- Houses the air drive of a reticle turning stage: two racks turn a pinion by 180°.
- Datum: pinion axis (z), top of the base plate.
- Racks: along x at y = ±15.75, z = 14.5; seals and guide rings for a 16 mm bore. Their end faces reach x = ±57.5 at most, and a spear at +x goes on into the cap; seals stay between x = 17 and 54 and enter from +x.
- Pinion: 22 mm across. Bearings 16 x 5 from z = 5.5 (floating) and 41 x 8 from z = 26.5, its outer ring clamped by a ring 60 mm across with six M3 screws at radius 25.5 mm. A ring 29.5 x 2 mm turns under the upper bearing.
- Damper: hangs from z = 3.5; flange 47 mm, M3 screws at y = ±28.
- Base: M6 on a 63.5 mm square; 6.35 mm dowels at x = ±31.75, 7 mm high.
- End caps: M4 at y = ±31.5; at +x, 8 mm above and below the racks' axes; at -x, level with them.
- Suction draws on the pinion's chamber from -x.
- Room: y = ±37.6; z = 31.8 beyond radius 32, and 29 beyond radius 60.
- Loads: 0.6 MPa; 240 N sideways on the pinion.
- 40 a year.

One block has to hold two cylinders and two bearings true to each other, so I mill it from solid 6061 and hard anodise it for the seals to run on. The block is 116 x 74 x 28 mm: 0.5 mm longer than the racks' farthest reach at each end, and inside the side limits.

The cylinders run right through, 16 mm wide, with a 30° lead-in at the +x end where the seals enter. They are drilled in solid metal first. The 24 mm pinion chamber then opens them between the racks; it reaches only x = 9 there, so no seal ever crosses its edges.

A boss 60 mm across carries the main bearing. Its seat is 7.8 mm deep for an 8 mm bearing, so the clamping ring bears on the bearing and nips it. Both seats are bored in one set-up. The damper's recess leaves 3 mm under the cylinders. One dowel gets a round hole and the other a slot, so the pair can't bind. A 6 mm bore between the cylinders carries the suction.

The model, in CadQuery:

```python
"""Actuator body. Its origin is on the pinion's axis at the base plate's underside, 9 mm below the brief's datum."""

from math import cos, radians, sin, tan
import cadquery as cq

PITCH = {2: 0.4, 2.5: 0.45, 3: 0.5, 4: 0.7, 5: 0.8, 6: 1}
CHIP_ROOM = 3  # pitches of plain hole under a blind thread
LEAD_IN = 0.5  # by which the mouths of the bearing seat and the cylinders widen, on the radius
BASE_T = 9
BOLT_D, BOLT_SQUARE = 6, 63.5  # M6 on 2 1/2 inches, from the base
DOWEL_D = 6.35
PIN_SLIP = 0.02
PIN_SLOT_PLAY = 0.04
PIN_SLOT_L = 1
BORE_D, BORE_PITCH, BORE_Z = 16, 31.5, 23.5
BORE_Y = BORE_PITCH / 2
BODY_L, BODY_W, BODY_TOP = 116, 74, 37
BOSS_D, POCKET_D, POCKET_Z, RELIEF_D, RELIEF_Z = 60, 24, 19, 37, 32.8
SEAL_LEAD = 30  # degrees of the cone that eases the piston seal into its bore
BOLT_THREAD, CAP_THREAD, RETAINER_THREAD, DOWEL_ROOM = 11, 10.5, 6, 8.5
SCAVENGE_D, SCAVENGE_Z = 6, 27
CAP_SCREW_Y = 31.5
CAP_SCREW_DZ = 8
MAIN_OD = 41
MAIN_B = 8
MAIN_Z = 35.5
MAIN_TOP = MAIN_Z + MAIN_B
LOWER_OD = 16
LOWER_LEAD = 0.3
RETAINER_R = 25.5
RETAINER_SCREWS = 6
RETAINER_NIP = 0.2  # the retainer springs down onto the boss: 0.04 to 0.24, with the seat's depth +-0.04 and the ring's width 0/-0.12
BOSS_TOP = MAIN_TOP - RETAINER_NIP
DAMPER_TOP = 12.5
DAMPER_FLANGE = 47
DAMPER_PITCH = 56
DAMPER_EAR = 9
DAMPER_ROOM = 1
DAMPER_THREAD = 6
WAYS = {"+x": (1, 0, 0), "-x": (-1, 0, 0), "+y": (0, 1, 0), "-y": (0, -1, 0), "+z": (0, 0, 1), "-z": (0, 0, -1)}


def facing(way, x, y, z):
    """A place whose own z points that way; on an upright face its own y points up."""
    across = {"+x": "+y", "-x": "-y", "+y": "-x"}.get(way, "+x")
    return cq.Location(cq.Plane((x, y, z), WAYS[across], WAYS[way]))


def four(x, y):
    return [(-x, -y), (x, -y), (x, y), (-x, y)]


BOLTS = four(BOLT_SQUARE / 2, BOLT_SQUARE / 2)
DOWELS = [(-BOLT_SQUARE / 2, 0), (BOLT_SQUARE / 2, 0)]
DAMPER_SCREWS = [(0, s * DAMPER_PITCH / 2) for s in (-1, 1)]
AIR_CAP_SCREWS, VAC_CAP_SCREWS = four(CAP_SCREW_Y, CAP_SCREW_DZ), (-CAP_SCREW_Y, CAP_SCREW_Y)
BORES = (-BORE_Y, BORE_Y)
RETAINER_ANGLES = [radians(360 / RETAINER_SCREWS * i) for i in range(RETAINER_SCREWS)]
RETAINER_HOLES = [(RETAINER_R * cos(a), RETAINER_R * sin(a)) for a in RETAINER_ANGLES]


def turned(*profile):
    """A solid of revolution about z, from (diameter, z) corners."""
    return cq.Workplane("XZ").polyline([(d / 2, z) for d, z in profile]).close().revolve(360, (0, 0, 0), (0, 1, 0))


def drilled(d, depth):
    """The room of a blind hole below z = 0, with the drill's point."""
    return turned((0, 0), (d, 0), (d, -depth), (0, -depth - 0.3 * d))


def tapped(d, depth, drill_depth=None):
    """The room of a blind tapped hole below z = 0."""
    core, deep = d - PITCH[d], drill_depth or depth + CHIP_ROOM * PITCH[d]
    return turned((0, 0), (d, 0), (d, -depth), (core, -depth), (core, -deep), (0, -deep - 0.3 * core))


def placed(tool, places):
    """Copies of a tool, one at each place."""
    return cq.Workplane().newObject([tool.val().moved(place) for place in places])


end, cone = BODY_L / 2, LEAD_IN / tan(radians(SEAL_LEAD))
base = cq.Workplane("XY", origin=(0, 0, BASE_T))
body = (
    base.box(BODY_L, BODY_W, BODY_TOP - BASE_T, centered=(True, True, False))
    .union(base.circle(BOSS_D / 2).extrude(BOSS_TOP - BASE_T))
)

# bearing seats and gear chamber
body = body.cut(
    turned((0, BASE_T), (LOWER_OD, BASE_T), (LOWER_OD, POCKET_Z - LOWER_LEAD), (LOWER_OD + 2 * LOWER_LEAD, POCKET_Z), (POCKET_D, POCKET_Z),
           (POCKET_D, RELIEF_Z), (RELIEF_D, RELIEF_Z), (RELIEF_D, MAIN_Z), (MAIN_OD, MAIN_Z), (MAIN_OD, BOSS_TOP - LEAD_IN),
           (MAIN_OD + 2 * LEAD_IN, BOSS_TOP), (0, BOSS_TOP))
)

# cylinders, with a lead-in for the seals
bore = turned((0, -end), (BORE_D, -end), (BORE_D, end - cone), (BORE_D + 2 * LEAD_IN, end), (0, end))
body = body.cut(placed(bore, [facing("+x", 0, y, BORE_Z) for y in BORES]))
body = body.cut(cq.Workplane("YZ", origin=(-end, 0, SCAVENGE_Z)).circle(SCAVENGE_D / 2).extrude(end))

# recess for the damper's flange
body = body.cut(
    base.circle((DAMPER_FLANGE + DAMPER_ROOM) / 2)
    .extrude(DAMPER_TOP - BASE_T)
    .union(
        base.slot2D(DAMPER_PITCH + DAMPER_EAR + DAMPER_ROOM, DAMPER_EAR + DAMPER_ROOM, 90)
        .extrude(DAMPER_TOP - BASE_T)
    )
)

body = body.cut(placed(tapped(3, DAMPER_THREAD), [facing("-z", x, y, DAMPER_TOP) for x, y in DAMPER_SCREWS]))
body = body.cut(placed(tapped(3, RETAINER_THREAD), [facing("+z", x, y, BOSS_TOP) for x, y in RETAINER_HOLES]))
cap_screws = [facing("+x", end, y, BORE_Z + dz) for y, dz in AIR_CAP_SCREWS] + [facing("-x", -end, y, BORE_Z) for y in VAC_CAP_SCREWS]
body = body.cut(placed(tapped(4, CAP_THREAD), cap_screws))
body = body.cut(placed(tapped(BOLT_D, BOLT_THREAD), [facing("-z", x, y, BASE_T) for x, y in BOLTS]))

# a hole and a slot for the dowels
body = body.cut(placed(drilled(DOWEL_D + PIN_SLIP, DOWEL_ROOM), [facing("-z", *DOWELS[0], BASE_T)]))
body = body.cut(
    base.pushPoints([DOWELS[1]])
    .slot2D(PIN_SLOT_L + DOWEL_D + PIN_SLOT_PLAY, DOWEL_D + PIN_SLOT_PLAY)
    .extrude(DOWEL_ROOM)
)

result = body
```
